We need the flexible sweeping blade for the main brush of a robot vacuum. Two go on each brush, so 100,000 a year.

All radii are from the brush's axis, which runs 18.5 mm above the floor. The core is 18 mm across and 138 mm long, with straight lengthwise grooves 2 mm wide whose bottoms are at radius 6. A flange closes each end of the core after the blade is in. The brush turns at 1,200 rpm inside a fixed round chamber of radius 20.5, which the blade must not rub. On hard floor its tip should overlap the floor by 1 to 2 mm, so that it bends at every pass, flicks grit backward, and recovers. It meets dust, hair and some damp, and should last for years of daily use.

At 1,200 rpm the blade bends twenty times a second, so it has to be an elastomer that recovers well and doesn't mind damp. EPDM does both. The shape needs no mould: it is a flat strip cut from 2 mm sheet on a steel-rule die, and the sheet's thickness fills the groove.

The strip is 14 mm wide and 138 long. From the groove's bottom at radius 6 it reaches radius 20. That leaves 0.5 mm to the chamber, and the tip runs 20 - 18.5 = 1.5 mm below the floor line, in the middle of the overlap asked for. Three millimetres sit in the groove for bonding and 11 stand free to flex. To pass the floor they must shorten by 1.5 mm, which bends the tip aside by about √(1.5 x 11 / 0.6) = 5 mm.

Its length equals the core's, so the end flanges shut it in. The corners have a 0.5 mm radius.

The model, in OpenSCAD:

```openscad
// Roller blade.

$fn = 96;

ROLLER_R = 20;
ROLLER_HALF = 69;
GROOVE_R = 6;
BLADE_T = 2;
CORNER_R = 0.5;

module rect(x0, x1, y0, y1, r = 0) {
    offset(r = r)
        translate([x0 + r, y0 + r])
            square([x1 - x0 - 2 * r, y1 - y0 - 2 * r]);
}

linear_extrude(height = BLADE_T)
    rect(GROOVE_R, ROLLER_R, -ROLLER_HALF, ROLLER_HALF, CORNER_R);
```
